This carriage body rides two rails and holds an upright axis at its front, with a 30 kg head 143 ahead of the front rail. From mid-width and the underside, (x, y), rails at y −250 and 100:

Below: rail blocks at x ±60, M8 on 45x57; 6 mm pins behind the rear ones (±60, 138); apron, front −325, M8 (±35 and ±125, −312.5), 6 mm dowels (±80, −312.5); apron ribs 20x60, M8 (±140, −373 and −337); coil bracket M8 (±47.5, −190); read-head bracket M4 (−140 and −100, 24.5); sensors M3 (±120, −45 and −15); grease nipples of the upright axis's upper blocks (±75, −352), which must stay in reach.

Above: gauge shelf 140 wide, M6 (±55, −290); chain arm M6 (−125, 110 and 130); board M3 (30 and 130, 15 and 65); hood M4 (80, −10 and 90); 40 mm servo (0, −350).

Cables pass at (0, −230), (−40, 10), (±120, −30), (118, −340); grease guns at x −10 and 110. Ten yearly.

The overhung head bends the body mostly around the front rail, so thickness goes there. The saddle is 45 mm thick over 270 mm at the front and 25 mm elsewhere. At full width the thick part is (45/25)³ = 5.8 times as stiff as 25 mm plate; across the shelf's bay, where 156 of the 300 mm stay 45 mm thick, it is about 4.1 times as stiff.

It is milled from 6061 plate and weighs about 14 kg; steel would be 41 kg on a part that must accelerate. The underside is finished last, after the top's steps have released their stress.

Two ears, each 60 mm wide, reach 60 mm forward over the apron's ribs. The 180 mm gap between them clears the servo and the upper blocks' grease nipples. A 144 x 60 mm bay lets the gauge shelf lie low, on the 25 mm level.

The left apron dowel enters a reamed hole and the right one a 6.02 x 10 mm slot, so their spacing needs no tight tolerance. Pressed pins locate the saddle on the rear blocks. Grease holes are 16 mm, so blocks are served without dismantling.

The part in FreeCAD (millimetres):

```python
"""Saddle. Thick over the front rail, where the Z axis bends it; two ears reach out over the apron's ribs.
The apron's left dowel enters a reamed hole, and its right one a slot that takes up the error in their distance."""

import math
import FreeCAD as App
import Part
from FreeCAD import Vector

UP = Vector(0, 0, 1)
DOWN = Vector(0, 0, -1)
SIDES = (1, -1)  # right, then left
M = {  # pitch, core, clear, sink: ISO 261, ISO 273, ISO 4762
    3: (0.5, 2.5, 3.4, 6.5),
    4: (0.7, 3.3, 4.5, 8),
    6: (1, 5, 6.6, 11),
    8: (1.25, 6.8, 9, 15),
}
LEAD_IN = 0.5
EDGE_BREAK = 0.3
PRESS_IN_ALLOY = 0.01
X_GUIDE = dict(screw=6, wide=70, long=84, along=45, across=57)
GREASE_D = 16  # a way for the grease gun to each block's nipple
DATUM_D = 6
DATUM_L = 16
DATUM_PROUD = 6
X_MOTOR = dict(coil=190, head_w=16, bracket_w=30, bolt=8)
COIL_GAP = 2  # between the channel's mouth and the coil's head
HEAD = (36, 14, 16)
HEAD_BRACKET_W = 15
HEAD_BRACKET_SCREWS = 40
SENSOR_SCREWS = 30
BOARD_SCREWS = (100, 50)
X_FRONT_Y = -250
X_REAR_Y, X_TRACK_Y, X_SCALE_Y, X_HEAD_X, X_BLOCK_X = 100, -157, 10, -120, 60
SADDLE_W, SADDLE_FRONT, SADDLE_BACK, SADDLE_T = 300, -325, 155, 25
SADDLE_PAD_L, SADDLE_PAD_H, SADDLE_BAY_W, SADDLE_BAY_L, SADDLE_BAY_R = 270, 20, 144, 60, 12  # its thick front, with a bay for the gauge shelf
SADDLE_GAP_W = 180  # between its ears, for the servo and the upper Z blocks' grease nipples
SADDLE_TOP = SADDLE_T + SADDLE_PAD_H
X_BRACKET_Y = X_TRACK_Y - COIL_GAP - X_MOTOR["head_w"]
X_SENSOR_X = 120
X_SENSOR_Y = -30
X_TOW_X = -125
X_TOW_SCREW_YS = (110, 130)
COIL_PORT, HEAD_PORT, SADDLE_PORT_D = (0, -230), (-40, X_SCALE_Y), 16
HOOD_AT, HOOD_SCREWS = (80, 40), 100
APRON_T = 25
APRON_SCREW_XS = (-125, -35, 35, 125)
APRON_DOWEL_X = 80
APRON_DOWEL_D, DOWEL_SLOT_L, DOWEL_SLOT_PLAY, DOWEL_SLOT_DEPTH = 6, 10, 0.02, 14
DOWEL_SLOT_AT = Vector(APRON_DOWEL_X, SADDLE_FRONT + APRON_T / 2, 0)
APRON_RIB_T, APRON_RIB_W, APRON_RIB_SCREWS = 20, 60, 36
APRON_RIB_X, SADDLE_TIP = (SADDLE_W - APRON_RIB_T) / 2, SADDLE_FRONT - APRON_RIB_W
Z_SENSOR_PORT = (118, SADDLE_FRONT - 15)
GAUGE_SHELF_SCREWS = 110
GAUGE_SHELF_SCREW_Y = 35


def pair(span):
    return [-span / 2, span / 2]


def grid(xs, ys):
    return [(x, y) for x in xs for y in ys]


def under(spots, places):
    """Where the holes of pieces at these places meet the saddle."""
    return [(px + x, py + y) for px, py in places for x, y in spots]


def drilled(d, spots):
    """Holes through the saddle, and through its thick front where they fall on it."""
    return [Part.makeCylinder(d / 2, SADDLE_TOP, Vector(x, y, 0)) for x, y in spots]


def clear(size, spots, sunk):
    """Clearance holes for metric screws, counterbored so deep below the thin part's top;
    all screws of a kind are seated at one level."""
    _, _, d, sink = M[size]
    seat = SADDLE_T - sunk
    return [
        hole.fuse(Part.makeCylinder(sink / 2, SADDLE_TOP - seat, Vector(x, y, seat)))
        for hole, (x, y) in zip(drilled(d, spots), spots)
    ]


def tapped(size, depth, spots, z=SADDLE_T, way=DOWN):
    """Blind threads; the drill goes three pitches deeper."""
    pitch, core, _, _ = M[size]
    tools = []
    for x, y in spots:
        at = Vector(x, y, z)
        thread = Part.makeCylinder(size / 2, depth, at, way)
        tools.append(thread.fuse(Part.makeCylinder(core / 2, depth + 3 * pitch, at, way)))
    return tools


def reamed(d, depth, spots):
    """Blind H7 holes with a lead-in, from below."""
    tools = []
    for x, y in spots:
        at = Vector(x, y, 0)
        lead_in = Part.makeCone(d / 2 + LEAD_IN, d / 2, LEAD_IN, at, UP)
        bore = Part.makeCylinder(d / 2, depth, at, UP)
        pilot = Part.makeCylinder((d - 0.2) / 2, depth + 0.5, at, UP)
        tools.append(bore.fuse(pilot).fuse(lead_in))
    return tools


def nipple_reach(guide):
    return guide["long"] / 2 + guide["screw"] + 2


def rounded_box(w, l, h, r, y, z):
    """A box with round upright edges, centred on x = 0 and y."""
    box = Part.makeBox(w, l, h, Vector(-w / 2, y - l / 2, z))
    return box.makeFillet(r, [e for e in box.Edges if math.isclose(e.Length, h)])


X_BLOCKS = grid(pair(2 * X_BLOCK_X), (X_FRONT_Y, X_REAR_Y))
X_SENSORS = [(s * X_SENSOR_X, X_SENSOR_Y) for s in SIDES]
APRON_RIBS = [(s * APRON_RIB_X, SADDLE_FRONT - APRON_RIB_W / 2) for s in SIDES]
SADDLE_HOLES = {
    "block": clear(8, under(grid(pair(X_GUIDE["along"]), pair(X_GUIDE["across"])), X_BLOCKS), sunk=9),
    "apron": clear(8, grid(APRON_SCREW_XS, [SADDLE_FRONT + APRON_T / 2]), sunk=9),
    "rib": clear(8, under(grid([0], pair(APRON_RIB_SCREWS)), APRON_RIBS), sunk=9),
    "dowel": reamed(APRON_DOWEL_D, DOWEL_SLOT_DEPTH, [(-APRON_DOWEL_X, SADDLE_FRONT + APRON_T / 2)]),
    "bracket": clear(X_MOTOR["bolt"], grid(pair(X_MOTOR["coil"] / 2), [X_BRACKET_Y - X_MOTOR["bracket_w"] / 2]), sunk=9),
    "port": drilled(SADDLE_PORT_D, [COIL_PORT, HEAD_PORT, Z_SENSOR_PORT]),
    "lead": drilled(M[8][2], X_SENSORS),
    "tow": tapped(6, 14, grid([X_TOW_X], X_TOW_SCREW_YS)),
    "hood": tapped(4, 10, under(grid([0], pair(HOOD_SCREWS)), [HOOD_AT])),
    "board": tapped(3, 8, under(grid(pair(BOARD_SCREWS[0]), pair(BOARD_SCREWS[1])), [HOOD_AT])),
    "head": clear(4, under(grid(pair(HEAD_BRACKET_SCREWS), [(HEAD[1] + HEAD_BRACKET_W) / 2]), [(X_HEAD_X, X_SCALE_Y)]), sunk=4.5),
    "sensor": tapped(3, 8, under(grid([0], pair(SENSOR_SCREWS)), X_SENSORS), 0, UP),
    "shelf": tapped(6, 17, grid(pair(GAUGE_SHELF_SCREWS), [SADDLE_FRONT + GAUGE_SHELF_SCREW_Y])),
    "grease": drilled(GREASE_D, under([(nipple_reach(X_GUIDE), 0)], X_BLOCKS)),
    "datum": reamed(DATUM_D - PRESS_IN_ALLOY, DATUM_L - DATUM_PROUD + LEAD_IN,
                    grid(pair(2 * X_BLOCK_X), [X_REAR_Y + (X_GUIDE["wide"] + DATUM_D) / 2])),
}

# The plate, its outline broken on both sides, and the gap between its ears
plate = Part.makeBox(SADDLE_W, SADDLE_BACK - SADDLE_TIP, SADDLE_T, Vector(-SADDLE_W / 2, SADDLE_TIP, 0))
plate = plate.makeChamfer(EDGE_BREAK, [e for e in plate.Edges if not math.isclose(e.Length, SADDLE_T)])
plate = plate.cut(rounded_box(SADDLE_GAP_W, 2 * APRON_RIB_W, SADDLE_T, SADDLE_BAY_R, SADDLE_TIP, 0))

# The thick front, which also fills the plate's broken edges beneath it
pad_h = SADDLE_PAD_H + 2 * EDGE_BREAK
pad_z = SADDLE_TOP - pad_h
pad = Part.makeBox(SADDLE_W, SADDLE_PAD_L, pad_h, Vector(-SADDLE_W / 2, SADDLE_FRONT, pad_z))
pad = pad.cut(rounded_box(SADDLE_BAY_W, 2 * SADDLE_BAY_L, pad_h, SADDLE_BAY_R, SADDLE_FRONT, pad_z))
pad = pad.makeChamfer(EDGE_BREAK, [e for e in pad.Edges if abs(e.CenterOfMass.z - SADDLE_TOP) < 1e-4])
part = plate.fuse(pad).removeSplitter()

part = part.cut([tool for group in SADDLE_HOLES.values() for tool in group])

# The slot for the right dowel
r = (APRON_DOWEL_D + DOWEL_SLOT_PLAY) / 2
s = DOWEL_SLOT_L / 2 - r
outline = Part.Wire([
    Part.LineSegment(Vector(-s, -r, 0), Vector(s, -r, 0)).toShape(),
    Part.Arc(Vector(s, -r, 0), Vector(s + r, 0, 0), Vector(s, r, 0)).toShape(),
    Part.LineSegment(Vector(s, r, 0), Vector(-s, r, 0)).toShape(),
    Part.Arc(Vector(-s, r, 0), Vector(-s - r, 0, 0), Vector(-s, -r, 0)).toShape(),
])
slot = Part.Face(outline).extrude(UP * DOWEL_SLOT_DEPTH).translated(DOWEL_SLOT_AT)
part = part.cut(slot).removeSplitter()
slot_mouth = [
    e for e in part.Edges
    if abs(e.CenterOfMass.z) < 1e-4 and e.CenterOfMass.distanceToPoint(DOWEL_SLOT_AT) < DOWEL_SLOT_L
]
part = part.makeChamfer(LEAD_IN, slot_mouth)

result = part
Part.show(result)
```
